- Lid over the battery of a spraying drone, lifted off by hand at every battery change.
- Datum: centre line of the drone, y to the tail, heights from the rear ledge.
- It lies in a recess of the canopy. Half widths: 62 mm at y = -281, 80 at -190, 84 from -60 to 184; corners 14 mm.
- The recess has a ledge at 0 behind y = -95 and at -46 ahead of y = -215, with a ramp between.
- The canopy round it is crowned: about 30 mm above the rear ledge behind the lid, about 15 along its sides from y = -60 back, and 33 below that ledge at its front edge; the lid carries that shape on.
- Under it: a battery 140 × 240 mm, centred on y = 0, with a head 120 mm wide that reaches back to y = 150; its top is at +15, with the edges chamfered by 6 mm. Round it stands a 10 mm high coaming, 155 × 287 mm outside, centred on y = 13.
- Four rubber grommets in the ledge, at (±35, -245) and (±50, 168), grip ball studs with a 4.2 mm self-tapping thread.
- Rain, sun, rotor wash. 1,000 a year.

This lid has to follow a crowned skin and stand on a stepped ledge, which a moulding does in one piece. I use PC-ABS with a 2.5 mm wall.

It is a shallow box: a curved top, and a skirt that runs down to the ledge all round and follows the ramp. The skirt stands at least 0.6 mm inside the recess and narrows upward by 0.6°, so it lifts out freely. Its foot is chamfered by 0.6 mm to clear the rounded corner of the ledge. The top stands 1.5 mm proud of the canopy.

Four pegs hang from the roof and take the ball studs in drafted 3.4 mm bores. They end 2 mm above the ledge, so the skirt seats and not the pegs. Their roots are rounded by 0.8 mm.

A notch about 20 mm wide in the rear edge takes a finger. It lies behind the coaming, so water that enters there stays out of the battery's opening.

CAD program (CadQuery, mm):

```python
"""Roof panel. The rear ledge, from which the brief measures heights, is at z = 780."""

import math
import cadquery as cq

WALL = 2.5  # moulded shells
COVE = WALL / 2
BOSS_COVE = 0.8
ARM_Z = 674
HATCH = [(62, -281), (80, -190), (84, -60), (84, 184)]  # half of the roof panel's outline
HATCH_FLOOR = [(-215, 734), (-95, 780)]  # the ledge that it lies on: two levels and a ramp
HATCH_PROUD, HATCH_GAP, HATCH_DRAFT = 1.5, 0.3, 0.6
RAMP_R, SKIRT_EDGE = 20, 0.6  # the roof panel's foot is chamfered to clear the coves of the ledge
NOTCH_D, NOTCH_LEAN = 20, 4  # the roof panel is lifted here
PEGS = [(s * x, y, z) for x, y, z in ((35, -245, HATCH_FLOOR[0][1]), (50, 168, HATCH_FLOOR[1][1])) for s in (1, -1)]
PEG_FOOT = 2


def slope(height, angle):
    return height * math.tan(math.radians(angle))


def both_sides(half):
    """An outline from its right half."""
    return [*half, *((-x, y) for x, y in reversed(half))]


def pin(x, y, z, d, height, draft=1.0):
    """A drafted boss or core, d across at z and wider at z + height, which may lie below."""
    return cq.Solid.makeCone(
        d / 2, d / 2 + slope(abs(height), draft), abs(height), cq.Vector(x, y, z), cq.Vector(0, 0, height)
    )


SEAM = ARM_Z
CANOPY_CAGE = [  # crown, roof crease, spine edge, spine foot, deck crease, deck edge, seam
    [(0, -366, 688), (15, -366, 688), (26, -366, 688), (34, -366, 688), (40, -366, 688), (45, -366, 688), (47, -367, SEAM)],
    [(0, -363, 698), (36, -362, 698), (60, -358, 698), (75, -354, 698), (82, -353, 697), (87, -355, 694), (89, -357, SEAM)],
    [(0, -290, 744), (50, -288, 742), (72, -292, 737), (88, -297, 724), (104, -298, 716), (122, -297, 708), (125, -298, SEAM)],
    [(0, -215, 778), (55, -215, 775), (80, -217, 763), (98, -215, 745), (140, -206, 735), (164, -223, 721), (166, -227, SEAM)],
    [(0, -180, 790), (57, -180, 787), (85, -182, 772), (102, -186, 752), (158, -192, 737), (199, -245, 725), (201, -249, SEAM)],
    [(0, -125, 803), (60, -125, 799), (89, -125, 782), (107, -125, 761), (176, -135, 746), (253, -162, 725), (257, -161, SEAM)],
    [(0, -55, 812), (62, -55, 808), (93, -55, 790), (111, -55, 768), (160, -70, 755), (196, -108, 705), (200, -112, SEAM)],
    [(0, 90, 813), (64, 90, 809), (93, 90, 790), (111, 90, 768), (160, 90, 755), (196, 108, 705), (200, 112, SEAM)],
    [(0, 160, 812), (66, 160, 808), (93, 160, 790), (111, 160, 767), (172, 150, 748), (253, 162, 725), (257, 161, SEAM)],
    [(0, 215, 811), (68, 215, 807), (93, 215, 790), (111, 200, 765), (158, 192, 741), (199, 245, 725), (201, 249, SEAM)],
    [(0, 250, 810), (70, 250, 806), (93, 250, 790), (110, 240, 762), (140, 206, 738), (164, 223, 721), (166, 227, SEAM)],
    [(0, 328, 808), (72, 326, 805), (89, 327, 790), (98, 332, 760), (103, 336, 735), (107, 339, 715), (111, 343, SEAM)],
    [(0, 336, 786), (40, 336, 786), (50, 338, 770), (55, 340, 754), (58, 342, 738), (60, 345, 714), (62, 350, SEAM)]]
BODY_BLEND = (0.3, 0.2, 0.45, 0.2, 0.11, 0.11, 0.2, 0.2, 0.11, 0.11, 0.2, 0.14, 0.3)  # share of each step that a station's blend takes
CANOPY_BLEND = (0.6, 0.16, 0.22, 0.22, 0.35, (0.45, 0.11), 0.08, 0.2)


def blended(points, shares, closed):
    """A polyline with each corner eased: its control points, and which of them make each straight or blend."""
    net, spans, last = [], [], len(points) - 1
    for k, (p, share) in enumerate(zip(points, shares)):
        if net:
            spans.append((len(net) - 1, len(net)))
        if closed or 0 < k < last:
            spans.append((len(net), len(net) + 1, len(net) + 2))
            before, after = share if isinstance(share, tuple) else (share, share)
            net += [p + (points[k - 1] - p) * before, p, p + (points[(k + 1) % len(points)] - p) * after]
        else:
            net.append(p)
    return net, spans + [(len(net) - 1, 0)] * closed


def bezier_face(poles):
    """A Bezier surface over a grid of control points."""
    sides = [cq.Edge.makeBezier([poles[0][i], poles[-1][i]]) for i in (0, -1)]
    face = cq.Face.makeRuledSurface(*sides)
    bounds = face._uvBounds()
    surface = face._geomAdaptor()
    surface.IncreaseDegree(len(poles) - 1, len(poles[0]) - 1)
    for u, row in enumerate(poles, 1):
        for v, p in enumerate(row, 1):
            surface.SetPole(u, v, p.toPnt())
    return face.trim(*bounds)


def skin(cage, across, along, wall=0.0):
    """A smooth solid over a cage, mirrored about x = 0 and shut by two flat ends; with wall, the room inside."""
    mirrored = [k for k in reversed(range(len(across))) if cage[0][k][0]]
    rings = [[*map(cq.Vector, row), *(cq.Vector(-row[k][0], *row[k][1:]) for k in mirrored)] for row in cage]
    shares = [*across, *(across[k][::-1] if isinstance(across[k], tuple) else across[k] for k in mirrored)]
    ends = [[(p + sum(ring, cq.Vector()) * (1 / len(ring))) * 0.5 for p in ring] for ring in (rings[0], rings[-1])]
    eased = [blended(ring, shares, True) for ring in (ends[0], *rings, ends[1])]
    lines = [blended([ring[j] for ring, _ in eased], (0, *along, 0), False) for j in range(len(eased[0][0]))]
    net = [line for line, _ in lines]
    if wall:
        def inward(j, i):
            p = net[j][i]
            sideways = (net[(j + 1) % len(net)][i] - p, p - net[j - 1][i])
            lengthways = [net[j][k + 1] - net[j][k] for k in (i - 1, i) if 0 <= k < len(net[j]) - 1]
            normals = [a.cross(b).normalized() for a in sideways for b in lengthways]
            mean = sum(normals, cq.Vector()) * (1 / len(normals))
            return mean * (wall / mean.dot(mean))
        sense = math.copysign(1, inward(0, 0).y * wall)
        net = [[p + inward(j, i) * sense for i, p in enumerate(line)] for j, line in enumerate(net)]
    faces = [bezier_face([[net[j][i] for i in strip] for j in span]) for span in eased[0][1] for strip in lines[0][1]]
    for i in (0, -1):
        edges = [cq.Edge.makeBezier([net[j][i] for j in span]) for span in eased[0][1]]
        faces.append(cq.Face.makeFromWires(cq.Wire.assembleEdges(edges)))
    return cq.Solid.makeSolid(cq.Shell.makeShell(faces)).fix()


def past_seam(cage, way):
    """Carries each station's side wall on past the seam, the canopy's lower edge, and shuts it."""
    rows = []
    for k, (row, station) in enumerate(zip(cage, CANOPY_CAGE)):
        edge, seam = cq.Vector(row[-1]), cq.Vector(station[-1])
        past = seam + (seam - edge) * 1.2
        keel = (0, row[0][1], past.z + 25 * way) if 0 < k < len(cage) - 1 else (0, past.y, past.z)
        rows.append([*row, past.toTuple(), keel])
    return rows


def canopy_skin(wall=0.0):
    return skin(past_seam([row[:-1] for row in CANOPY_CAGE], -1), CANOPY_BLEND, BODY_BLEND, wall)


def above_ledge():
    (y0, z0), (y1, z1) = HATCH_FLOOR
    return (
        cq.Workplane("YZ", origin=(-200, 0, 0))
        .polyline([(-400, z0), (y0, z0), (y1, z1), (300, z1), (300, 900), (-400, 900)])
        .close()
        .extrude(400)
        .edges(cq.selectors.NearestToPointSelector((0, y0, z0)))
        .fillet(RAMP_R)
        .edges(cq.selectors.NearestToPointSelector((0, y1, z1)))
        .fillet(RAMP_R)
    )


def hatch_prism(grow, draft):
    z = HATCH_FLOOR[0][1] - 14
    corners = [cq.Vector(x, y, z) for x, y in both_sides(HATCH)]
    outline = cq.Face.makeFromWires(cq.Wire.makePolygon(corners, close=True))
    outline = outline.fillet2D(14, outline.Vertices()).outerWire()
    return (
        cq.Workplane("XY", origin=(0, 0, z))
        .newObject(outline.offset2D(grow))
        .toPending()
        .extrude(110, taper=draft)
    )


def roof_room(depth):
    return cq.Workplane(obj=canopy_skin(depth - HATCH_PROUD)).intersect(hatch_prism(-HATCH_GAP - depth, HATCH_DRAFT))


def finger_notch():
    return pin(0, HATCH[-1][1] - 5, HATCH_FLOOR[1][1] + 40, NOTCH_D, -42, NOTCH_LEAN)


def on_peg_root(edge):
    """Whether an edge is where a peg, or its bore, meets the roof."""
    c, low = edge.Center(), edge.BoundingBox().zmin
    return any(math.hypot(c.x - x, c.y - y) < 6 and low > z + PEG_FOOT + 1 for x, y, z in PEGS)


def on_skirt_foot(edge):
    """Whether an edge runs along the foot of the skirt, not across it."""
    (y0, z0), (y1, z1) = HATCH_FLOOR
    c = edge.Center()
    ledge = min(max(z0 + (c.y - y0) * (z1 - z0) / (y1 - y0), z0), z1)
    return abs(c.z - ledge) < 1 and (edge.BoundingBox().ylen > 0.1 or edge.Length() > 10)


def make_roof_panel():
    pegs = [pin(x, y, z + PEG_FOOT, 8.4, 45, 0.55).cut(pin(x, y, z + PEG_FOOT, 3.4, 45, -0.55)) for x, y, z in PEGS]  # take the ball studs
    room = (
        roof_room(WALL)
        .faces()
        .filter(lambda f: abs(f.normalAt().z) < 0.1)  # the side walls
        .edges()
        .filter(lambda e: e.BoundingBox().zmin > HATCH_FLOOR[0][1] - 10)  # their upper edges
        .fillet(COVE)
    )
    for peg in pegs:
        room = room.cut(peg)
    room = room.faces("%CONE").edges().filter(on_peg_root).fillet(BOSS_COVE)
    return (
        roof_room(0)
        .cut(room)
        .intersect(above_ledge())
        .edges()
        .filter(on_skirt_foot)
        .chamfer(SKIRT_EDGE)
        .cut(finger_notch())
    )


result = make_roof_panel()
```
